Inside an indoor robot, this upright carries a motor driver on its outer side and the left ends of a board tray and a deck, 110 mm from the robot's middle, on its inner side. With y rearward from the axle and z up from the base plate, the driver has M4 threads on a 75 mm square about y 100, z 196; the tray has M5 nuts at y 30 and 170, z 108, and the deck at the same y, z 273.5, adjustable by 1.5 mm to meet a roof at 288.5. The plate has M4 threads 99 mm from the middle at y 90, 130 and 190; a spring tower stands up to y 34 and z 71, two buffers' studs with M8 nuts at y 72 and 148 reach z 16, M6 screw heads at y 100 and 120 reach 89 mm from the middle, a sensor slot ends at y -15, and leads cross at y 10, z 196 and 221. The deck brings 130 N; 500 a year.

One sheet can do all of this: 5052-H32, 2 mm thick, cut by laser, with both feet bent inward in one stroke on the same line. The feet give 97 mm of length. The deck's load centres on y 100, 44 mm ahead of their middle, so 130 N presses the web with 0.7 MPa on average and 1.8 MPa at the front end, and the obstacles shape the piece more than the load does.

The web reaches from y -8 to 205, short of the sensor slot, and 282 mm up, under the roof. Its feet begin at y 84, behind the spring tower and the front buffer's nut, and are 22 mm wide, which ends them 1 mm short of the screw heads. Ahead of them the lower edge rises, and passes about 10 mm over the tower's rear corner. An arch 24 mm wide and 26 high parts the feet over the rear buffer's stud.

The deck's two holes are upright slots with 3 mm of travel, so the deck can be set to the roof; the tray's are plain 5.5 mm holes. Two 18 mm holes take grommets for the leads.

The part in OpenSCAD (millimetres):

```openscad
// Left frame. Stands behind the wheel on two feet and reaches forward over the spring's tower, up to the lidar slot's back.
//
// x counts from the robot's middle, y from the axle and z from the ground, so the base plate's top lies at z 104.

$fn = 96;
eps = 0.01;

SIDES = [1, -1];
SKIN = 1.5;  // sheet thicknesses; the inside bend radius is one thickness
SHEET = 2;
PLATE = 4;
CLEAR_4 = 4.5;  // clearance holes
CLEAR_5 = 5.5;
GROMMET_HOLE = 18;
BELLY = 100;
ROOF = 394;
FLOOR = BELLY + PLATE;  // top of the base plate
ARM_L = 110;
BUFFER_OFF = 38;
FRAME_X = 112;
FRAME_FLANGE = 22;
FRAME_FRONT = -8;
FRAME_HEEL = 84;
FRAME_BACK = 205;
FRAME_TOP = 386;
FRAME_ARCH = [ARM_L + BUFFER_OFF - 12, ARM_L + BUFFER_OFF + 12, 130];  // over the rear buffer's nut
FRAME_SCREWS = [for (y = [ARM_L - 20, ARM_L + 20, 190]) [99, y]];  // their tips stand clear of the wheel arm's pivot block, under the base plate
FRAME_GROMMETS = [[10, 300], [10, 325]];
TRAY_Z = 227;
SHELF_YS = [30, 170];
DECK_Z = ROOF - SKIN;
DECK_SET = 3;
UNIT_Y = 100;  // motor driver, on VESA 75 holes
UNIT_Z = 300;
UNIT_PITCH = 75;
UNIT_SCREWS = [for (s = SIDES, t = SIDES) [UNIT_Y + s * UNIT_PITCH / 2, UNIT_Z + t * UNIT_PITCH / 2]];

foot = FLOOR + 10;
near = FRAME_ARCH[0];
far = FRAME_ARCH[1];
arch = FRAME_ARCH[2];

function xy(p) = [p[0], p[1]];
function unit(v) = v / norm(v);

// The arc that rounds corner p between its neighbours a and b.
function corner(a, p, b, r) =
    let (
        u = unit(a - p),
        v = unit(b - p),
        half = acos(u * v) / 2,
        centre = p + unit(u + v) * r / sin(half),
        start = p + u * r / tan(half) - centre,
        from = atan2(start[1], start[0]),
        sweep = (cross(u, v) < 0 ? 1 : -1) * (180 - 2 * half),
        steps = ceil($fn * abs(sweep) / 360)
    )
    [for (i = [0 : steps]) centre + r * [cos(from + sweep * i / steps), sin(from + sweep * i / steps)]];

// A polygon of [x, y] or [x, y, corner radius].
module outline(points) {
    n = len(points);
    polygon([
        for (i = [0 : n - 1])
            let (p = points[i])
            each is_undef(p[2])
                ? [p]
                : corner(xy(points[(i + n - 1) % n]), xy(p), xy(points[(i + 1) % n]), p[2])
    ]);
}

// The section of the bent foot, in x and z; its leg runs into the upright sheet.
module section() {
    outline([
        [FRAME_X - FRAME_FLANGE, FLOOR],
        [FRAME_X, FLOOR, 2 * SHEET],
        [FRAME_X, foot + eps],
        [FRAME_X - SHEET, foot + eps],
        [FRAME_X - SHEET, FLOOR + SHEET, SHEET],
        [FRAME_X - FRAME_FLANGE, FLOOR + SHEET]
    ]);
}

// The upright sheet, in y and z.
module upright() {
    difference() {
        outline([
            [FRAME_HEEL, foot], [near, foot], [near, arch, 8], [far, arch, 8], [far, foot], [FRAME_BACK, foot],
            [FRAME_BACK, FRAME_TOP, 5], [FRAME_FRONT, FRAME_TOP, 5], [FRAME_FRONT, 198, 5], [FRAME_HEEL, 170, 15]
        ]);
        for (p = UNIT_SCREWS)
            translate(p) circle(d = CLEAR_4);
        for (p = FRAME_GROMMETS)
            translate(p) circle(d = GROMMET_HOLE);
        for (y = SHELF_YS) {
            translate([y, TRAY_Z - 15]) circle(d = CLEAR_5);
            hull()
                for (s = SIDES)
                    translate([y, DECK_Z - 15 + s * DECK_SET / 2]) circle(d = CLEAR_5);
        }
    }
}

module frame() {
    difference() {
        union() {
            for (span = [[FRAME_HEEL, near], [far, FRAME_BACK]])
                translate([0, span[1], 0])
                    rotate([90, 0, 0])
                        linear_extrude(span[1] - span[0]) section();
            translate([FRAME_X - SHEET, 0, 0])
                rotate([90, 0, 90])
                    linear_extrude(SHEET) upright();
        }
        for (p = FRAME_SCREWS)
            translate([p[0], p[1], FLOOR - eps])
                cylinder(d = CLEAR_4, h = SHEET + 2 * eps);
    }
}

frame();
```
